- Lengthwise beam under an upper shelf of a tote rack; two beams share a shelf.
- It sits between two uprights of 30 x 30 section whose facing sides are 860 mm apart. One M8 screw through each upright enters the beam's end on its axis.
- On top lies a 2.3 mm shelf sheet, with scales, held to each beam by six M6 screws along its centre line. They go in after the shelf is down, and their places scatter a little.
- Load: about 180 N per beam, spread along it. The scales above want little sag.
- Cable ties and leads run alongside.
- 200 a year.

Six screws that scatter a little call for a slot, not drilled holes. A 30 x 30 aluminium profile with 8 mm slots takes sliding M6 nuts anywhere along its top, matches the uprights, and leaves side slots for ties.

Is it stiff enough? The section's second moment is about 29,000 mm⁴. With 180 N spread over 860 mm and free ends, it sags about 0.7 mm and is stressed to 10 MPa. The sag changes as totes are filled and picked, so zeroing the scales can't take it out. But a scale feels only the tilt, which is at most 0.16°, at the beam's ends, and on a level floor that changes a reading by less than 0.001%.

The work is short: saw to 860 mm and tap the core M8 at both ends, 20 mm deep. The core is already the tapping size, so nothing is drilled. The saw cuts must be square, since each end face seats against an upright and sets the rack upright. It is anodised, with the threads masked.

The part in build123d (millimetres):

```python
"""Spine. Carries an upper deck between a front and a rear upright."""

from build123d import *

TAP_DRILL = {3: 2.5, 4: 3.3, 5: 4.2, 6: 5.0, 8: 6.8}
SIDES = (-1, 1)
PROFILE, PROFILE_SLOT, PROFILE_LIP, PROFILE_ROOM, PROFILE_DEPTH = 30, 8.2, 2.1, 16.6, 9  # 30 x 30, slot 8
RACK_Y = 445
SPINE_L, SPINE_THREAD = 2 * RACK_Y - PROFILE, 20


def rounds(spots, d):
    with BuildSketch() as outline:
        with Locations(*spots):
            Circle(d / 2)
    return outline.sketch


def along(axis, sketch, start, end, mode=Mode.ADD):
    """Extrudes a sketch from start to end along x (drawn in y, z), y (drawn in x, z) or z (drawn in x, y)."""
    start, end = sorted((start, end))
    plane, way = {"x": (Plane.YZ.offset(start), (1, 0, 0)), "y": (Plane.XZ.offset(-start), (0, 1, 0)), "z": (Plane.XY.offset(start), (0, 0, 1))}[axis]
    extrude(plane * sketch, amount=end - start, dir=way, mode=mode)


def cut(axis, sketch, start=-2000, end=2000):
    along(axis, sketch, start, end, Mode.SUBTRACT)


def holes(axis, spots, d, start=-2000, end=2000):
    cut(axis, rounds(spots, d), start, end)


def profile_section():
    """Aluminium profile with four T-slots and a core for M8."""
    face, slot, room = PROFILE / 2, PROFILE_SLOT / 2, PROFILE_ROOM / 2
    half = [(face + 1, slot), (face - PROFILE_LIP, slot), (face - PROFILE_LIP, room), (face - 4.8, room), (face - PROFILE_DEPTH, slot)]
    with BuildSketch() as section:
        RectangleRounded(PROFILE, PROFILE, 2)
        with PolarLocations(0, 4):
            Polygon(*half, *((u, -v) for u, v in half[::-1]), align=None, mode=Mode.SUBTRACT)
        Circle(TAP_DRILL[8] / 2, mode=Mode.SUBTRACT)
        with GridLocations(23.2, 23.2, 2, 2):
            Circle(2.1, mode=Mode.SUBTRACT)
    return section.sketch


with BuildPart() as spine:
    along("y", profile_section(), -SPINE_L / 2, SPINE_L / 2)
    for s in SIDES:
        holes("y", [(0, 0)], 8, s * SPINE_L / 2, s * (SPINE_L / 2 - SPINE_THREAD))

result = spine.part
```
